- Purpose: close a pair of thrust bearings on a tilting screw spindle, and take the pull of the screw.
- Datum: the end face of the spindle's journal, Ø15.96, against which this piece is tightened.
- Spindle thread: M12 × 1, from 3 to 20.7 mm behind the datum.
- Thrust bearing 20 × 35 × 10, to be centred by this piece. Its outer face, with a shim Ø28 × 0.5, lies 10 mm behind the datum. The end play is set by shims.
- A coupling hub begins 20.7 mm behind the datum.
- Room round it: a bore of Ø40 from 6 to 15 mm behind the datum, and one of Ø35 farther back, in which the spindle moves sideways by less than 1.5 mm. The piece is tightened before these bores are fitted over it.
- Load: 440 N, turning at up to 750 rpm.
- 120 are needed a year.

End play must not depend on how hard a fitter pulls, so the nut bottoms on the journal and the distance to its thrust face is fixed at 10 mm. Shims do the rest.

That distance becomes a spigot, Ø20.01 × 10, which also carries the bearing's washer. A Ø29 flange, 2 mm thick, backs the Ø28 shim. Behind it a 19 mm hexagon, 6 mm high, takes a common spanner. The whole piece is 18 mm long and ends 2.7 mm short of the coupling hub.

It is turned from C45. Thread, spigot and thrust face are cut in one chucking, because a face out of square with the thread would load one side of the bearing. The hexagon is milled afterwards. About 15 mm of M12 × 1 engages, ample for 440 N.

The model, in build123d:

```python
"""Lock nut. Its spigot carries the inner thrust bearing, and is drawn up against the journal.

z runs from the hexagon's free end toward the journal, whose end face, the datum, lies at z = 18.
"""

from math import hypot
from build123d import *

EDGE = 0.5  # broken edges and lead-ins
RING_FIT = 0.01  # k5 under the thrust bearing's washer
SEAM = 0.3
HOUSING_L = 52
PLATE_T = 12
BLOCK_W = 38
BALL_W = 25
BALL_AT = HOUSING_L + PLATE_T + BLOCK_W / 2
THRUST_BORE = 20
THRUST_W = 10
SHIM_T = 0.5
JOURNAL_L = 26
LOCK_THREAD = 12
LOCK_NUT_AF, LOCK_HEX_L, LOCK_FLANGE_D, LOCK_FLANGE_T = 19, 6, 29, 2
INNER_SHIM_AT = BALL_AT - BALL_W / 2 - THRUST_W - SHIM_T
LOCK_NUT_AT = INNER_SHIM_AT - LOCK_FLANGE_T - LOCK_HEX_L
JOURNAL_AT = BALL_AT - JOURNAL_L / 2


def chamfered(points):
    """(d, z) points; a third number breaks that corner by so much."""
    out = []
    for i, (d, z, *edge) in enumerate(points):
        for d2, z2, *_ in (points[i - 1], points[(i + 1) % len(points)]) if edge else ():
            share = edge[0] / hypot((d2 - d) / 2, z2 - z)
            out.append((d + (d2 - d) * share, z + (z2 - z) * share))
        out += [] if edge else [(d, z)]
    return out


def half_section(points):
    """The sketch of a turned piece about Z, through (d, z) points."""
    with BuildSketch(Plane.XZ) as section:
        with BuildLine():
            Polyline([(d / 2, z) for d, z in chamfered(points)], close=True)
        make_face()
    return section.sketch


LOCK_NUT_L = JOURNAL_AT - LOCK_NUT_AT


def hexagon(plane, across_flats):
    with BuildSketch(plane) as outline:
        RegularPolygon(across_flats / 2, 6, major_radius=False)
    return outline.sketch


spigot, face = THRUST_BORE + RING_FIT, LOCK_HEX_L + LOCK_FLANGE_T
with BuildPart() as nut:
    revolve(half_section([(0, LOCK_HEX_L), (LOCK_FLANGE_D, LOCK_HEX_L), (LOCK_FLANGE_D, face), (spigot, face), (spigot, LOCK_NUT_L, EDGE), (0, LOCK_NUT_L)]), Axis.Z)
    extrude(hexagon(Plane.XY, LOCK_NUT_AF), LOCK_HEX_L)
    with Locations((0, 0, LOCK_NUT_L)):
        CounterSinkHole(LOCK_THREAD / 2, LOCK_THREAD / 2 + SEAM, counter_sink_angle=90)

result = nut.part
```
